Inside a cat toy, a cover must hold down the lithium cell and shield cell, speaker, wires and circuit board from claws, hair and litter that come through openings in the deck. With zero on the base's floor midway between two 4.6 mm pillars (front at -y), the pillars stand at (±43.5, 0), 8.3 mm high, for 2.2 mm screws; the cell, 30.5 × 42 × 6.3 mm, is at (-22, 0) and the speaker, 27 mm across and 5.8 mm high, at (22, 0) with sound also wanted from its back. The 44 mm wide board hangs near y -49 with its leads folded behind it, in front of it the shell's wall leans inward 7° from about y -57, the base's lip inside that wall is 6.2 mm high with its inner face at y -54.4, and the deck's underside is 56.2 mm up; seven 1 mm wires, taped side by side into one flat band, come in along the floor from the front and two leave at the rear, where the foot of a ring-shaped wall reaches forward to y 29.7. An arm sweeps 28 mm above the floor as far forward as y -21, and 50,000 covers are needed a year.

Two jobs share one ABS moulding: a low box over cell and speaker, and a tall guard round the board.

The box is 100 × 56 mm with 1.5 mm walls. Its ceiling at 8.3 mm rests on the pillars and leaves 2 mm over the cell for a soft pad, so the cell is held without hard pressure. At 9.8 mm high it stays far under the arm. Short collars find the pillars before the screws go in, and 19 holes of 3.2 mm let out the speaker's back sound. Left open, these holes would also let in hair and litter, whose grains are commonly 0.5 to 3 mm, so the ceiling has a round rim under them, 1 mm deep, that seats a 27 mm disc of speaker mesh, 0.4 mm thick with openings of 0.3 mm. The holes reach 11.6 mm from the disc's centre, which leaves its outer 1.9 mm for the glue. Of the 2.5 mm above the speaker, 2.1 mm stays free under the mesh and 1.5 mm under the rim. The mesh is a bought piece, which the program leaves out; it must go on the product's parts list and be glued in before the cover is fitted.

The guard is a three-sided wall, 70 mm wide, starting at y -26, about 5 mm clear of the arm. It rises to 55.7 mm, 0.5 mm under the deck, and its open side leans with the shell's wall, leaving a slit of about 3 mm. As drawn, hair and litter can reach the board through this slit above the base's lip. A strip of soft foam, 3 mm thick, must be glued to the outside of each side wall from 6.2 mm up, standing 4 mm past the wall's edge, so that the shell's wall squeezes it by about 1 mm. The wall is 2.3 mm thick at its foot and thins upward by the draft that such height needs.

The front notch is only 1 mm high, so it grips the flat band of wires on the floor. The rear one is 6 × 2 mm, and as drawn it lets in fine litter beside its two wires. A 10 mm long piece of the same foam must be glued to the inside of the box's wall across this notch, pressing on the wires and the floor.

The model, in build123d:

```python
"""Cell cover."""

import math
from build123d import *

def tan(degrees):
    return math.tan(math.radians(degrees))


WALL = 2
THIN_WALL = 1.5
RIB = 1.2
DRAFT = 0.6  # posts, bosses and tall ribs
SIDE_DRAFT = 1.5  # walls of the small mouldings
RUN = 0.2  # play of a moulded running fit, on the diameter
LEAD_IN = 0.3
ROOT_R = 0.6  # inside corners
SMALL_SCREW = dict(d=2.2, length=6.5, pilot=1.7, clear=2.5, head=4.2, high=1.8)
BOSS_D = 4.6
SKIRT_Z = 2
LEAN = 7
DECK_Z = 62
DECK_UNDER = DECK_Z - WALL
WIRE_D = 1  # 26 AWG
FLOOR_Z = SKIRT_Z + 1.8
CELL = (30.5, 42, 6.3)  # a 603040 pouch at its largest, with the protection board across its lead end
FOAM = (24, 34, 3)
FOAM_SQUEEZE = 1
SPEAKER_AT = (22, -81)
SOUND_HOLE_D = 3.2
SOUND_RINGS = [(0, 1), (5, 6), (10, 12)]  # radius and number of holes
MESH_D, MESH_RIM = 27, 1  # a bought disc of speaker mesh with 0.3 mm openings, and the depth of the rim round it
COVER = (100, 56)
COVER_Y = -81
COVER_R = 6
COVER_CEILING = FLOOR_Z + CELL[2] + FOAM[2] - FOAM_SQUEEZE
COVER_SCREWS = [(-43.5, COVER_Y), (43.5, COVER_Y)]
GUARD_W, GUARD_Y, GUARD_Z = 70, -135, DECK_UNDER - 0.5  # with wall and deck it shuts the board and its leads in
GUARD_WALL = 2.3
LEAD_NOTCH, MOTOR_NOTCH = (34, WIRE_D), (6, 2 * WIRE_D)  # the front notch grips the wires on the floor


def turned(*profile):
    """A solid of revolution about z, from points (radius, z)."""
    with BuildPart() as part:
        with BuildSketch(Plane.XZ):
            with BuildLine():
                Polyline(*profile, close=True)
            make_face()
        revolve(axis=Axis.Z)
    return part.part


def boss(d, root, tip, draft=DRAFT, lead=0):
    """A round boss or core pin, d across at its tip and wider by the draft toward its root."""
    wide, back = d / 2 + abs(tip - root) * tan(draft), math.copysign(lead, root - tip)
    end = [(d / 2, tip + back), (d / 2 - lead, tip)] if lead else [(d / 2, tip)]
    return turned((0, root), (wide, root), *end, (0, tip))


def rounded_end(room, end, radius=ROOT_R):
    """The room with the edge of its lowest (0) or highest (-1) face rounded: an inside corner of the moulding."""
    return room.fillet(radius, room.faces().sort_by(Axis.Z)[end].outer_wire().edges())


def bore(d, mouth, end, lead=LEAD_IN):
    """A pin hole with a lead-in at its mouth."""
    return turned((0, mouth), (d / 2 + lead, mouth), (d / 2, mouth + math.copysign(lead, end - mouth)), (d / 2, end), (0, end))


def drafted(sketch, root, tip, draft):
    """The sketch, laid at the height root and drawn in by the draft up or down to tip."""
    plane = Plane.XY.offset(root) if tip > root else Plane((0, 0, root), x_dir=(1, 0, 0), z_dir=(0, 0, -1))
    laid = sketch if tip > root else sketch.mirror(Plane.XZ)
    faces = [f if f.normal_at().Z > 0 else -f for f in laid.faces()]
    with BuildPart() as part:
        extrude([plane * f for f in faces], abs(tip - root), taper=draft)
    return part.part


def oblong(width, depth, radius=0, at=(0, 0)):
    with BuildSketch() as sketch:
        with Locations(at):
            RectangleRounded(width, depth, radius) if radius else Rectangle(width, depth)
    return sketch.sketch


def grille(root, tip):
    """The pins that form the sound holes."""
    with BuildPart() as pins:
        for radius, count in SOUND_RINGS:
            with PolarLocations(radius, count):
                add(boss(SOUND_HOLE_D, root, tip))
    return pins.part


def cover_room():
    """The inside of the cell cover, with the notches for the leads; its edge stands on z = 0."""
    with BuildPart() as room:
        add(rounded_end(drafted(oblong(COVER[0] - 2 * THIN_WALL, COVER[1] - 2 * THIN_WALL, COVER_R - THIN_WALL), 0, COVER_CEILING - FLOOR_Z, SIDE_DRAFT), -1))
        for (width, height), side in ((LEAD_NOTCH, -1), (MOTOR_NOTCH, 1)):
            add(drafted(oblong(width, 6, at=(0, side * (COVER[1] / 2 - 1))), 0, height, 3))
    return room.part


ceiling, front, high = COVER_CEILING - FLOOR_Z, -COVER[1] / 2, GUARD_Z - FLOOR_Z
with BuildPart() as cover:
    add(drafted(oblong(*COVER, COVER_R), 0, ceiling + THIN_WALL, SIDE_DRAFT))
    fillet(cover.faces().sort_by(Axis.Z)[-1].edges(), 1)
    # Guard round the board and the folds of its leads; its open side leans with the shell's wall
    back, tip = front + THIN_WALL + 0.5, GUARD_Y - COVER_Y
    with BuildSketch(mode=Mode.PRIVATE) as guard:
        with Locations((0, (back + tip) / 2)):
            Rectangle(GUARD_W, back - tip)
        with Locations((0, (back + tip) / 2 - GUARD_WALL)):
            Rectangle(GUARD_W - 2 * GUARD_WALL, back - tip, mode=Mode.SUBTRACT)
        fillet(guard.vertices().group_by(Axis.Y)[-1], GUARD_WALL + 1)
        fillet([v for v in guard.vertices() if abs(v.Y - back + GUARD_WALL) < 0.01], 1)
    add(drafted(guard.sketch, 0, high, DRAFT))
    split(bisect_by=Plane((0, tip, 0), z_dir=(0, 1, -tan(LEAN))))
    add(cover_room(), mode=Mode.SUBTRACT)
    # Grille over the speaker's back: the sound also comes up through the deck's openings
    with Locations((SPEAKER_AT[0], SPEAKER_AT[1] - COVER_Y)):
        # The rim seats the mesh, which is glued in and keeps out hair and litter
        add(boss(MESH_D + RUN + 2 * RIB, ceiling, ceiling - MESH_RIM))
        add(bore(MESH_D + RUN, ceiling - MESH_RIM, ceiling, lead=0.2), mode=Mode.SUBTRACT)
        add(grille(ceiling, ceiling + THIN_WALL), mode=Mode.SUBTRACT)
    # Collars that find the base's bosses
    with Locations([(x, y - COVER_Y) for x, y in COVER_SCREWS]):
        add(boss(BOSS_D + RUN + 2 * RIB, ceiling, ceiling - 1.5))
        add(bore(BOSS_D + RUN, ceiling - 1.5, ceiling, lead=0.2), mode=Mode.SUBTRACT)
        add(bore(SMALL_SCREW["clear"], ceiling + THIN_WALL, ceiling, lead=0.1), mode=Mode.SUBTRACT)

result = cover.part
```
